- End stop for a roller that runs in the track of a telescopic mast.
- Datum: face of the track's web, with a 9 mm hole through it for an M8 screw from outside. Web and cover are 4 to 5 mm thick.
- Roller: diameter 40, axis square to the web; its tyre lies from 1.5 to 15.5 mm off the web. Its axis must halt 32 mm from the hole's centre.
- Room: the track is 41 mm wide, and the next mast stage passes 22.5 mm off the web.
- Load: 2,500 N from the roller, if the winch pulls against the stop at its peak.
- Mortar dust and damp.
- 1,600 a year.

A round stop works at any angle, so nobody has to align it, and its side meets the tyre along a line. The halt position sets its diameter: 2 × 32 − 40 = 24 mm.

I make it 16 mm long. That covers the tyre's whole width and leaves 6.5 mm to the passing stage.

It is turned from free-cutting bar, tapped M8 right through and parted off, which is quick work for 1,600 pieces. Zinc plating keeps the damp off. Both outer rims have 0.5 mm chamfers.

An M8 × 20 screw engages at least 15 mm. If the stop slips, the screw's thread carries the load in shear: 2,500 / 36.6 = 68 MPa.

The part in FreeCAD (millimetres):

```python
"""Track stop."""

import FreeCAD as App
import Part
from FreeCAD import Vector

STOP_D = 24
STOP_L = 16


def turned(profile):
    """Revolves (radius, z) points about the z axis."""
    points = [Vector(r, 0, z) for r, z in profile]
    face = Part.Face(Part.makePolygon(points + points[:1]))
    return face.revolve(Vector(0, 0, 0), Vector(0, 0, 1), 360)


STOP_PROFILE = [(4, 0), (STOP_D / 2 - 0.5, 0), (STOP_D / 2, 0.5), (STOP_D / 2, STOP_L - 0.5), (STOP_D / 2 - 0.5, STOP_L), (4, STOP_L)]

stop = turned(STOP_PROFILE)

result = stop
Part.show(result)
```
